- Carries a dome camera that looks up at the crown of the pipe, over the aft hatch of a survey float.
- Datum: the point on the hatch midway between two mounting blocks; x aft, y to starboard, z up.
- Camera: 128 across, 0.55 kg, three M4 on an 85 circle, with a lead gland that reaches 12 mm below its base. Base centre at z 54, axis leaning 15° aft.
- Blocks: 80 long, 20 high, outer faces at y ±44.5, tapped M5 at x ±30, z 10. They are welded down, so their spacing varies by about a millimetre.
- Between the blocks, at x 35, y -16, stands an elbow connector 21 high. Its plug leaves aft.
- Sewage splash; five a year.

A connector and its plug live under this camera, so the stand is a bridge, open fore and aft. The sloping face still passes about 42 mm above the hatch over the 21 mm elbow.

It is one piece of 2.5 mm 5052-H32, laser-cut and bent, then powder-coated black. The face is a plain rectangle set at 15°, and the slope comes from the cheeks' outline, so both bends are simple right angles.

The cheeks straddle the blocks with 1 mm of room on each side. Slotted shims take up the true gap, and 8 × 6 slots allow for error along the hatch. The screws go in from outside, where a key reaches them under the camera's rim. The cheeks end 4 mm above the hatch, so they never rest on it and water drains away.

Three 4.5 mm holes hold the camera, and a 20 mm hole passes its gland.

The part in build123d (millimetres):

```python
"""Camera stand."""

import math
from build123d import *

def sin(degrees):
    return math.sin(math.radians(degrees))


def cos(degrees):
    return math.cos(math.radians(degrees))


def ring_of(radius, count, start=0):
    """Points evenly spaced on a circle."""
    return [(radius * cos(start + 360 * k / count), radius * sin(start + 360 * k / count)) for k in range(count)]


SKIN = 2.5
BEND_R = 2.5
CLEAR = {3: 3.4, 4: 4.5, 5: 5.5, 6: 6.6}
SCREW_SLOT = (8, 6)
GUNWALE_Z = 189.5
DECK_Z = GUNWALE_Z + SKIN
HATCH_T = 3
FRAME_LEDGE = 3
FRAME_Z = DECK_Z + FRAME_LEDGE
HATCH_Z = FRAME_Z + HATCH_T
CAMERA_SCREWS = ring_of(42.5, 3)
CAMERA_HOLE = 20
REAR_LEAN = 15
REAR_CAMERA = Plane((1087, 104, 252), x_dir=(cos(REAR_LEAN), 0, -sin(REAR_LEAN)), z_dir=(sin(REAR_LEAN), 0, cos(REAR_LEAN)))
BRACKET_LIP = 9
STAND_W, STAND_FORE, STAND_AFT = 96, 62, 54
STAND_LEG = [(1045, 233), (1040, 202), (1134, 202)]
STAND_PAD = (80, 12, 20)
STAND_SCREWS = (-30, 30)


def profile(plane, points):
    """A sketch of straight lines; a point's third number rounds that corner."""
    with BuildSketch() as sketch:
        Polygon(*[p[:2] for p in points], align=None)
        for p in points:
            if len(p) > 2:
                fillet(sketch.vertices().sort_by_distance((*p[:2], 0))[0], p[2])
    return plane * sketch.sketch


def panel(plane, points, t):
    """A flat of sheet that lies on the plane."""
    with BuildPart() as flat:
        extrude(profile(plane, points), amount=t, dir=plane.z_dir)
    return flat.part


def bend(plane, a, b, angle, t=SKIN, r=BEND_R):
    """The bend on the edge a-b of a flat that lies on the plane, left of that edge, and the plane of the flange
    beyond it, whose x runs from b back to a."""
    a, b, up = plane.from_local_coords(a), plane.from_local_coords(b), plane.z_dir
    hinge = Axis(b + up * (t + r), a - b)
    corner = Solid.revolve(Face(Wire.make_polygon([a, b, b + up * t, a + up * t])), angle, hinge)
    turned = up.rotate(Axis((0, 0, 0), a - b), angle)
    return corner, Plane(hinge.position - turned * (t + r), x_dir=a - b, z_dir=turned)


def flange(plane, a, b, angle, width, t=SKIN, r=BEND_R):
    """A bend with a plain strip beyond it."""
    corner, beyond = bend(plane, a, b, angle, t, r)
    length = math.dist(a, b)
    return [corner, panel(beyond, [(0, 0), (length, 0), (length, width), (0, width)], t)]


def on_plane(plane, point):
    local = plane.to_local_coords(Vector(point))
    return local.X, local.Y


def mirror_of(shape, plane=Plane.XZ):
    return shape.mirror(plane)


def camera_seat():
    with BuildSketch() as seat:
        Circle(CAMERA_HOLE / 2)
        with Locations(CAMERA_SCREWS):
            Circle(CLEAR[4] / 2)
    return seat.sketch


def camera_mount(camera, points, edge, cheek, holes, lip=None):
    """A face for a camera with a cheek folded back on each side, built about the camera's base. The face's y
    is mirrored, as it is drawn from behind; cheek and holes are (x, z) on the float."""
    face = Plane((0, 0, 0), x_dir=camera.x_dir, z_dir=-camera.z_dir)
    corner, beyond = bend(face, *edge, 90)
    flat = lambda x, z, *r: (*on_plane(beyond, Vector(x, 0, z) - camera.origin), *r)
    with BuildPart() as one:
        add([corner, panel(beyond, [(0, 0), (math.dist(*edge), 0), *[flat(*p) for p in cheek]], SKIN)])
        with BuildSketch(beyond):
            for x, z in holes:
                (u, v), (u1, v1) = flat(x, z), flat(x + 1, z)
                with Locations((u, v)):
                    SlotOverall(*SCREW_SLOT, rotation=math.degrees(math.atan2(v1 - v, u1 - u)))
        extrude(amount=SKIN, mode=Mode.SUBTRACT)
    with BuildPart() as mount:
        add([panel(face, points, SKIN), one.part, mirror_of(one.part)])
        if lip:
            add(flange(face, *lip, 90, BRACKET_LIP))
        extrude(face * camera_seat(), amount=SKIN, mode=Mode.SUBTRACT)
    return mount.part


half = STAND_W / 2 - SKIN - BEND_R
edge = [(-STAND_FORE, -half), (STAND_AFT, -half)]

result = camera_mount(REAR_CAMERA, [*edge, (STAND_AFT, half), (-STAND_FORE, half)], edge, [(*p, r) for p, r in zip(STAND_LEG, (15, 3, 3))],
                    [(REAR_CAMERA.origin.X + x, HATCH_Z + STAND_PAD[2] / 2) for x in STAND_SCREWS])
```
